- Rolling forearm of a 20 kg robot, from elbow to wrist; it houses two motors.
- Datum: centre of the root face; s forward, x left, z up.
- Root: hub with an 88 mm spigot, 4 mm long, eight M6 on a 96 circle, the first 22.5° from the x axis.
- Ahead of the spigot, in the same seat, lies the collar (87.5 × 2.9) of a plastic cable liner, 81.8 mm across, which reaches to s 26. The motors' cables, an 11 mm bundle, come through it beside the pipe.
- Wrist face at s 420: six M6 at x -57, -85, -113, z ±57, their heads leaning 9° outward; two 5 mm dowels at x -99, z ±57.
- Motor pack, entering from the front: x -110 to -46, z -47 to +44, reaching 272 mm behind the wrist face. Its plugs need access from the right.
- A fixed pipe, 54.8 mm across, lies on the axis. Its seal (63 × 5) starts at s 379, its bush (60 × 20) right behind.
- Side cover at x -118: eight M4, at s 254 ±34 and ±102, z ±52.
- Load: 1,170 N across at s 695; 412 N m of twist.
- Users bolt equipment on top. Chips and mist outside. 1,500 a year.

Two shapes have to become one: a round tube for the pipe and a box beside it for the motors. A sand casting in A356 makes both round one core, which is held at both ends and through the side window. That window then gives access to the plugs.

The tube tapers to 116 mm outside and 104 inside. Taken as a plain tube there, at s 130, it sees 1,170 N × 0.565 m / 54,200 mm³ = 12 MPa, far below the alloy's strength; the box, which takes the place of the tube's right side, adds to it. The box's top and bottom walls are about 8 mm.

The twist is worst at the side window, 212 mm long, where the section is open. There it bends the top and bottom walls in their own plane: 412 N m / 0.116 m = 3,550 N on each, and 3,550 N × 106 mm / 18,600 mm³ = about 20 MPa. With the 12 MPa that makes some 32 MPa, still far below the alloy's strength.

The front mouth is 70 × 96 mm, which leaves 1 mm under the motor pack. An as-cast floor could use that up, since a sand casting scatters by 1 mm or more, and the pack would jam. So the mouth's floor is cast at z -46, with 2 mm of stock, and milled to z -48 from the front, 50 mm deep, in the same setting as the wrist face. A funnel inside the nose leads the pipe into its bush. Bosses under the threaded holes on top keep them blind, so mist can't enter there. The faces are milled on four sides; the leaning threads need a jig.

The model, in CadQuery:

```python
"""Forearm. The origin lies on the roll axis, 240 behind the root face, and -y is forward: s = -240 - y. x is left and z up."""

import math
import cadquery as cq

FIT = "H7"
SPLAY = 9
LEAN_Y, LEAN_Z = math.cos(math.radians(SPLAY)), math.sin(math.radians(SPLAY))
WAYS = {"+X": (1, 0, 0), "-X": (-1, 0, 0), "+Y": (0, 1, 0), "-Y": (0, -1, 0), "+Z": (0, 0, 1), "-Z": (0, 0, -1),
        "-Y up": (0, -LEAN_Y, LEAN_Z), "-Y down": (0, -LEAN_Y, -LEAN_Z)}


def face(way, at=(0, 0, 0)):
    """The plane at a point that looks one way."""
    return cq.Plane(at, (0, 1, 0) if way[1] == "X" else (1, 0, 0), WAYS[way])


def grid(at, size):
    return [(at[0] + i * size[0] / 2, at[1] + j * size[1] / 2) for i in (-1, 1) for j in (-1, 1)]


def ahead(points, way, by):
    """The same points, so far along a way."""
    return [(cq.Vector(p) + cq.Vector(WAYS[way]) * by).toTuple() for p in points]


def oblong(u0, u1, v0, v1, radius=0):
    return [(u0, v0, radius), (u1, v0, radius), (u1, v1, radius), (u0, v1, radius)]


def tan(degrees):
    return math.tan(math.radians(degrees))


PITCH = {3: 0.5, 4: 0.7, 5: 0.8, 6: 1, 8: 1.25, 10: 1.5, 12: 1.75}
DRAFT = 1.5
LEAD_IN = 0.5
DRILL_POINT = 140
MARK_WIDTH, MARK_DEPTH = 2.5, 3


def zero_mark(at, length):
    """One of two slots across a joint. A mastering blade enters both when the axis is at zero"""
    return cq.Workplane("XY", origin=at).slot2D(length, MARK_WIDTH, 90).extrude(-MARK_DEPTH)


STOCK = 3
J4_FACE = -240
J4_HOLLOW = 82
J4_PILOT = 88
J4_PCD = 96
PIPE_STOCK = 55
PIPE_BUSH = (55.1, 60, 20)
PIPE_SEAL = (55, 63, 5)
FORE_HALF, FORE_SIDE, FORE_INNER, FORE_END, TUBE_END = 62, -122, -32, -660, -618
FORE_TUBE = [(0, J4_FACE + STOCK), (69, J4_FACE + STOCK), (69, -262, 80), (58, -370, 300), (57, -760), (0, -760)]
FORE_PLAN = [(-6, -262, 16), (-56, -258, 16), (FORE_SIDE, -366, 50), (FORE_SIDE, -700, 16), (-6, -700, 16)]
FORE_FRONT = [(-140, -200), (-140, -700), (FORE_INNER, -700), (FORE_INNER, TUBE_END - STOCK, 8), (90, TUBE_END - STOCK), (90, -200)]
FORE_BORE = [(0, J4_FACE + 8), (39, J4_FACE + 8), (39, -264), (58, -280), (52, -370), (51, -604), (25, -606), (25, TUBE_END - 8), (0, TUBE_END - 8)]
PIPE_BOSS = [(25, -610), (40, -610), (38, -580), (34, -580), (25, -592)]  # its funnel leads the tool pipe into the bush
PIPE_SEAL_Y = TUBE_END - 1
FORE_ROOM = [(0, -284, 25), (-60, -284, 25), (-113, -372, 40), (-113, -640, 25), (-40, -640, 25), (-40, -598, 8), (0, -598, 20)]
FORE_MOUTH, FORE_WINDOW = oblong(-112, -42, -46, 48, 5), oblong(-600, -388, -37, 37, 20)  # the mouth's floor has 2 of stock
FORE_COVER_AT = (-118, -494, 0)
FORE_COVER_SCREWS = [(u, v) for u in (-102, -34, 34, 102) for v in (-52, 52)]
FORE_PAD, FORE_PAD_TAPS = oblong(-84, -10, -608, -500, 8), [(*p, FORE_HALF + 2) for p in grid((-47, -554), (54, 86))]
DRESS_PACK_AT, FORE_CLIP_TAPS = (-60, -632, FORE_HALF - 1), [(*p, FORE_HALF - 1) for p in ((-20, -358), (-96, -390), (-20, -482), (-96, -482))]
FORE_BOSS_Z = 47  # bosses under all these holes keep them blind
FORE_LUGS = [(56, y, 0) for y in (-375, -455)]
WRIST_SIDE = -128
WRIST_HALF = 67
WRIST_ROW = 57
FORE_COLLAR = oblong(WRIST_SIDE, 0, FORE_END - 40, FORE_END + 26, 16)
WRIST_SCREW_X = (-113, -85, -57)
WRIST_DOWELS = [(-99, FORE_END, z) for z in (-WRIST_ROW, WRIST_ROW)]


def outline(plane, corners, offset=0):
    """A closed wire through corners (u, v) or (u, v, radius)."""
    points, arcs = [cq.Vector(c[0], c[1]) for c in corners], []
    for k, corner in enumerate(corners):
        here, radius = points[k], corner[2] if len(corner) > 2 else 0
        if not radius:
            arcs.append((here,))
            continue
        back, on = (points[k - 1] - here).normalized(), (points[(k + 1) % len(points)] - here).normalized()
        half = back.getAngle(on) / 2
        reach, middle = radius / math.tan(half), radius / math.sin(half) - radius
        arcs.append((here + back * reach, here + (back + on).normalized() * middle, here + on * reach))
    at = arcs[0][0]
    wire = cq.Workplane(plane).workplane(offset=offset).moveTo(at.x, at.y)
    for arc in arcs:
        if (arc[0] - at).Length > 1e-5:
            wire = wire.lineTo(arc[0].x, arc[0].y)
        if len(arc) > 1:
            wire = wire.threePointArc((arc[1].x, arc[1].y), (arc[2].x, arc[2].y))
        at = arc[-1]
    return wire.close()


def inset(corners, by):
    """The corners of the outline that lies so far inside."""
    points = [cq.Vector(c[0], c[1]) for c in corners]
    sense = math.copysign(1, sum(points[k - 1].cross(p).z for k, p in enumerate(points)))
    result = []
    for k, corner in enumerate(corners):
        come, go = (points[k] - points[k - 1]).normalized(), (points[(k + 1) % len(points)] - points[k]).normalized()
        at = points[k] + cq.Vector(0, 0, sense).cross(come + go) * (by / (1 + come.dot(go)))
        radius = corner[2] if len(corner) > 2 else 0
        result.append((at.x, at.y, radius and radius - by * math.copysign(1, sense * come.cross(go).z)))
    return result


def prism(plane, corners, low, high):
    return outline(plane, corners, low).extrude(high - low)


def drafted(corners, low, high, parting=0, edges=(0, 0)):
    """A body that has these corners on the parting and leans in toward low and high, where its edges are rounded."""
    wires = [outline("XY", inset(corners, abs(h - parting) * tan(DRAFT)), h).val() for h in sorted({low, parting, high})]
    body = cq.Workplane(obj=cq.Solid.makeLoft(wires, True))
    for end, radius in zip(("<Z", ">Z"), edges):
        if radius:
            body = body.faces(end).edges().fillet(radius)
    return body


def revolved(profile, way="+Z", points=((0, 0, 0),)):
    """Corners (r, z) or (r, z, radius), turned about an axis through each point."""
    body = outline("XZ", profile).revolve(360, (0, 0, 0), (0, 1, 0)).val()
    return cq.Workplane("XY").newObject([body.moved(cq.Location(face(way, p))) for p in points])


def bosses(d, high, way, points):
    """Round, drafted bosses that stand on points; d is their diameter at the top."""
    return revolved([(0, 0), (d / 2 + high * tan(2 * DRAFT), 0), (d / 2, high, 3), (0, high)], way, points)


def blended(body, other, radius):
    """Both as one, with a fillet along the seam."""
    both = body.union(other)
    seam = cq.Compound.makeCompound(both.edges().vals()).cut(*body.edges().vals(), *other.edges().vals())
    return both.newObject(seam.Edges()).fillet(radius)


FACE_MILL = 50


def facing(way, at, size, stock=4):
    if isinstance(size, tuple):
        u, v = (side / 2 for side in size)
        return prism(face(way, at), oblong(-u, u, -v, v, FACE_MILL / 2), 0, stock + 1)
    return cq.Workplane(face(way, at)).circle(size / 2).extrude(stock + 1)


def bore(way, at, steps):
    """Steps (d, depth) or (d, depth, fit); a fit gets a lead-in."""
    profile, top = [], 0
    for d, depth, *fit in steps:
        profile += [(d / 2 + LEAD_IN, -top), (d / 2, -top - LEAD_IN)] if fit else [(d / 2, -top)]
        profile.append((d / 2, -depth))
        top = depth
    return revolved([(0, 0), *profile, (0, -top)], way, [at])


def drilled(way, points, d, depth, drill_size, drill_depth, recess=None):
    r = drill_size / 2
    profile = [(0, recess[1]), (recess[0] / 2, recess[1]), (recess[0] / 2, 0)] if recess else [(0, 0)]
    profile += [(d / 2, 0), (d / 2, -depth), (r, -depth), (r, -drill_depth), (0, -drill_depth - r / tan(DRILL_POINT / 2))]
    return revolved(profile, way, points)


def tapped(way, points, d, depth, recess=None):
    return drilled(way, points, d, depth, round(d - PITCH[d] + 0.01, 1), depth + 2 * PITCH[d], recess)


def reamed(way, points, d, depth):
    return drilled(way, points, d, depth, d - 0.2, depth + 1)


def forearm_skin():
    return (
        blended(drafted(FORE_PLAN, -FORE_HALF, FORE_HALF, 0, (13, 13)), revolved(FORE_TUBE, "+Y"), 12)
        .union(drafted(FORE_COLLAR, -WRIST_HALF, WRIST_HALF, 0, (13, 13)))
        .intersect(drafted(FORE_FRONT, -80, 80))
        .cut(cq.Workplane("XZ", origin=(0, FORE_END - STOCK, 0)).rect(400, 400).extrude(150))
        .union(drafted(FORE_PAD, 40, FORE_HALF + 5, 40, (0, 2)))
        .union(bosses(14, 7, "+X", FORE_LUGS))
    )


def forearm_rooms():
    boss_points = [(x, y, FORE_HALF) for x, y, _ in (DRESS_PACK_AT, *FORE_CLIP_TAPS, *FORE_PAD_TAPS)]
    return (
        revolved(FORE_BORE, "+Y")
        .union(drafted(FORE_ROOM, -54, 54, 0, (15, 15)))
        .union(prism("XZ", FORE_MOUTH, 612, 8 - FORE_END))
        .union(prism("YZ", FORE_WINDOW, FORE_SIDE - 5, -95))
        .cut(revolved(PIPE_BOSS, "+Y"))
        .cut(bosses(16, FORE_HALF - FORE_BOSS_Z, "-Z", boss_points))
    )


part = forearm_skin().cut(forearm_rooms())

# root face and J4 hub
hub_angles = [math.radians(22.5 + 45 * k) for k in range(8)]
hub_screws = [(J4_PCD / 2 * math.cos(a), J4_FACE, J4_PCD / 2 * math.sin(a)) for a in hub_angles]
part = (
    part.cut(facing("+Y", (0, J4_FACE, 0), 160, 6))
    .cut(bore("+Y", (0, J4_FACE, 0), [(J4_PILOT, 7, FIT), (J4_HOLLOW, 28)]))
    .cut(tapped("+Y", hub_screws, 6, 17))
)

# wrist face, mouth floor, pipe seal and bush seats, dowels
part = (
    part.cut(facing("-Y", (-75, FORE_END, 0), (130, 160)))
    .cut(prism(face("-Y", (0, FORE_END, 0)), oblong(-112, -42, -48, -38, 5), -50, 0))  # the motor pack passes 1 above it
    .cut(bore("-Y", (0, FORE_END, 0), [(PIPE_SEAL[1] + 3, PIPE_SEAL_Y - FORE_END)]))
    .cut(bore("-Y", (0, PIPE_SEAL_Y, 0), [(*PIPE_SEAL[1:], FIT), (PIPE_BUSH[1], PIPE_SEAL[2] + PIPE_BUSH[2], FIT), (PIPE_STOCK + 1, 34)]))
    .cut(reamed("-Y", WRIST_DOWELS, 5, 9))
)

# cover face and screws
part = (
    part.cut(facing("-X", (FORE_COVER_AT[0], -490, 0), (286, 170), 5))
    .cut(tapped("-X", [(FORE_COVER_AT[0], FORE_COVER_AT[1] + u, v) for u, v in FORE_COVER_SCREWS], 4, 8))
)

# equipment pad, dress pack and clip holes, J4 zero mark
part = (
    part.cut(facing("+Z", (-47, -554, FORE_HALF + 2), (110, 140)))
    .cut(tapped("+Z", FORE_PAD_TAPS, 6, 10))
    .cut(tapped("+Z", [DRESS_PACK_AT], 8, 7, (13, 2)))
    .cut(tapped("+Z", FORE_CLIP_TAPS, 5, 7, (9, 2)))
    .cut(zero_mark((0, J4_FACE - 5, 69.5), 16))
)

# wrist screws, which start 1 ahead of the face
for way, z in (("-Y up", WRIST_ROW), ("-Y down", -WRIST_ROW)):
    part = part.cut(tapped(way, ahead([(x, FORE_END, z) for x in WRIST_SCREW_X], way, 1), 6, 16 + 1))

result = part
```
